- Upper shell of a printer's hand controller, with a display and a push dial.
- Datum: the joint with the lower shell, z = 0; x = 0 on the centre line; y = 0 on the dial's axis, toward the display, in mm.
- Lower shell: 36 wide, from y = -22 to 59, with 3 mm corners. Its lugs reach up inside and take 2.2 mm screws from both sides at y = -14 and 42, z = 3.5.
- Display: board 27 x 27 centred at y = 41; glass top at z = 13.8; the picture needs an opening of 25 x 14 centred at y = 42.
- Dial: encoder body up to z = 6.5, then a 7 mm bush up to z = 11.5. The knob, 30 across, turns above z = 11.
- The encoder carries the push. The shell takes only handling loads, indoors.
- 20 a year.

Display and dial need different heights, so the shell has two levels. The deck under the knob is at z = 10, 1 mm below it. The display's part rises to z = 16, and a short slope joins them. With 2 mm walls, the inside of the upper level lies 0.2 mm above the glass, so the picture sits close behind its opening.

The window is 25 x 14 mm at the inside and widens to 29 x 18 mm outside, so that the edge does not hide the picture from a slant. The dial's hole is 7.6 mm, 0.3 mm clear of the bush all round. A push on the knob therefore goes to the encoder and not into the shell.

Four 2.4 mm holes in the sides pass the screws into the lower shell's lugs, which leaves the top face free of screws.

It is printed in PETG on its rim, with supports under the deck and the display's roof. The visible top then needs none.

The part in FreeCAD (millimetres):

```python
"""Controller top. The origin here lies 2 mm below the joint with the lower shell, and 3 mm from the dial's axis toward the display."""

import FreeCAD as App
import Part
from FreeCAD import Vector

PAD_W = 36
PAD_Y = (-25, 56)
PAD_SEAM = 2
PAD_DECK = 12
PAD_TOP = 18
PAD_STEP = 21
PAD_WALL = 2
PAD_SIDE_SCREWS = [(-17, 5.5), (39, 5.5)]
DIAL_Y = -3
OLED_Y = 38
AXES = {"x": Vector(1, 0, 0), "z": Vector(0, 0, 1)}


def about(middle, size):
    return middle - size / 2, middle + size / 2


def octagon(u, v, corner):
    (a, b), (c, d) = u, v
    return [(a + corner, c), (b - corner, c), (b, c + corner), (b, d - corner), (b - corner, d), (a + corner, d), (a, d - corner), (a, c + corner)]


def place(axis, point, at):
    u, v = point
    return Vector(at, u, v) if axis == "x" else Vector(u, v, at)


def wire(axis, outline, at):
    points = [place(axis, p, at) for p in outline]
    return Part.makePolygon(points + points[:1])


def prism(axis, outline, span):
    """Extrudes an outline over a span of the axis; the outline's u and v are the other two axes in their order."""
    return Part.Face(wire(axis, outline, min(span))).extrude(AXES[axis] * (max(span) - min(span)))


def rounds(axis, points, d, span):
    return [Part.makeCylinder(d / 2, max(span) - min(span), place(axis, p, min(span)), AXES[axis]) for p in points]


def lofted(axis, sections):
    """A ruled body through (outline, place on the axis) sections."""
    return Part.makeLoft([wire(axis, outline, at) for outline, at in sections], True, True)


def pad_outline(wall=0):
    return octagon(about(0, PAD_W - 2 * wall), (PAD_Y[0] + wall, PAD_Y[1] - wall), 3 - wall / 2)


def side(wall):
    return [(PAD_Y[0], PAD_SEAM), (PAD_Y[1], PAD_SEAM), (PAD_Y[1], PAD_TOP - wall), (PAD_STEP + wall, PAD_TOP - wall), (PAD_STEP - 5 + wall, PAD_DECK - wall), (PAD_Y[0], PAD_DECK - wall)]


room = prism("x", side(PAD_WALL), about(0, PAD_W))
room = room.common(prism("z", pad_outline(PAD_WALL), (PAD_SEAM, PAD_TOP)))

top = lofted("z", [(pad_outline(), PAD_SEAM), (pad_outline(), PAD_TOP - 1.5), (pad_outline(1.5), PAD_TOP)])
top = top.common(prism("x", side(0), about(0, PAD_W)))
top = top.cut(room)
top = top.cut(lofted("z", [(octagon(about(0, 25 + 2 * bevel), about(OLED_Y + 1, 14 + 2 * bevel), 0.5), PAD_TOP - down) for bevel, down in ((0, PAD_WALL), (0, PAD_WALL - 0.6), (2, 0))]))
top = top.cut(rounds("z", [(0, DIAL_Y)], 7.6, (PAD_SEAM, PAD_DECK)))
top = top.cut(rounds("x", PAD_SIDE_SCREWS, 2.4, about(0, PAD_W)))

result = top.removeSplitter()
Part.show(result)
```
